- What it does: caps a relief valve's stem and runs in the cover, with air above it, so that line pressure on the vent seat (crest 15 mm across) cancels out.
- Datum: the cover's underside, z up, valve open. The stem moves 5 mm down, and the open position needs a firm stop at the datum.
- Cover: bore 15 mm, lead-in to z 1.2, ending at z 14, where a vent leads to the open air.
- Stem: 8 mm shoulder at z −4.56; above it an M6 × 1 stud, threaded from z −3.06 to 3.5.
- Clamped stack: the upper diaphragm plate's top is at z −5.76, its hole 8.2 mm. An 8 × 1.5 O-ring round the shoulder must seal the stack.
- Sliding seal: a 12 × 1.5 O-ring. Its friction delays the valve's opening, so it must be low.
- Force: 424 N upward at the 24 bar test.
- Made 20,000 times a year.

To cancel the seat's load the piston needs the seat's diameter, so it is 14.9 mm across in the 15 mm bore. It is turned from 17.46 mm hexagon bar in C360 brass. The bar's own flats stay on the lower 5.8 mm as the spanner grip, and their upper face meets the cover as the stop.

The O-ring groove is cut to 12.35 mm, which squeezes the ring by only about 11%: enough to seal a turned bore, and light for sliding. It lies from z 7.5 to 9.5, so after 5 mm of travel it is still above the bore's lead-in. The top, at z 11, stays 3 mm short of the bore's end.

Underneath, a recess 11.7 mm across and 1.2 mm deep takes the 1.5 mm face ring and squeezes it by a fifth. The recess's floor lands on the stem's shoulder, so tightening cannot crush the diaphragm. The M6 thread is tapped 11 mm deep, beyond the end of the stud.

CAD program (OpenSCAD, mm):

```openscad
/* Piston, valve open. The cover's underside, the brief's datum, is at z = 36 here (FLANGE_TOP). */

$fn = 96;
eps = 0.01;

FLANGE_TOP = 36;
CYLINDER_D = 15;
GROOVE_W = 2;
FACE_GLAND = 1.2;
STEM_THREAD = 6;
STEM_PITCH = 1;
PLATE_Z = 26;
PLATE_T = 1.52;
PISTON_AF = 17.462;
PISTON_TOP = 47;
PISTON_GROOVE_Z = 43.5;
PISTON_RECESS = 11.7;
PISTON_TAP = 11;
PISTON_DRILL = 13;
PISTON_GROOVE_D = 12.35; // a light squeeze of 11%, for a ring that slides
PISTON_Z = PLATE_Z + 2 * PLATE_T + FACE_GLAND;
COLLAR_TOP = PISTON_Z + FACE_GLAND; // the piston is tightened on this shoulder

outside = CYLINDER_D - 0.1;
chamfer = 0.5;

// The room that a 118 degree drill leaves above z = 0.
module drilled(d, depth) {
    rotate_extrude()
        polygon([
            [0, -eps],
            [d / 2, -eps],
            [d / 2, depth],
            [0, depth + d / 2 / tan(59)]
        ]);
}

// hexagonal flange with the round piston on top
module piston() {
    translate([0, 0, PISTON_Z])
        cylinder(h = FLANGE_TOP - PISTON_Z, d = PISTON_AF / cos(30), $fn = 6);
    rotate_extrude()
        polygon([
            [0, FLANGE_TOP - eps],
            [outside / 2, FLANGE_TOP - eps],
            [outside / 2, PISTON_TOP - chamfer],
            [outside / 2 - chamfer, PISTON_TOP],
            [0, PISTON_TOP]
        ]);
}

// ring groove
module groove() {
    translate([0, 0, PISTON_GROOVE_Z])
        linear_extrude(GROOVE_W)
            difference() {
                circle(d = outside + 2);
                circle(d = PISTON_GROOVE_D);
            }
}

difference() {
    piston();
    groove();

    // recess and tapped hole from below
    translate([0, 0, PISTON_Z]) {
        translate([0, 0, -eps])
            cylinder(h = COLLAR_TOP - PISTON_Z + eps, d = PISTON_RECESS);
        drilled(STEM_THREAD - STEM_PITCH, PISTON_DRILL);
        translate([0, 0, -eps])
            cylinder(h = PISTON_TAP + eps, d = STEM_THREAD);
    }
}
```
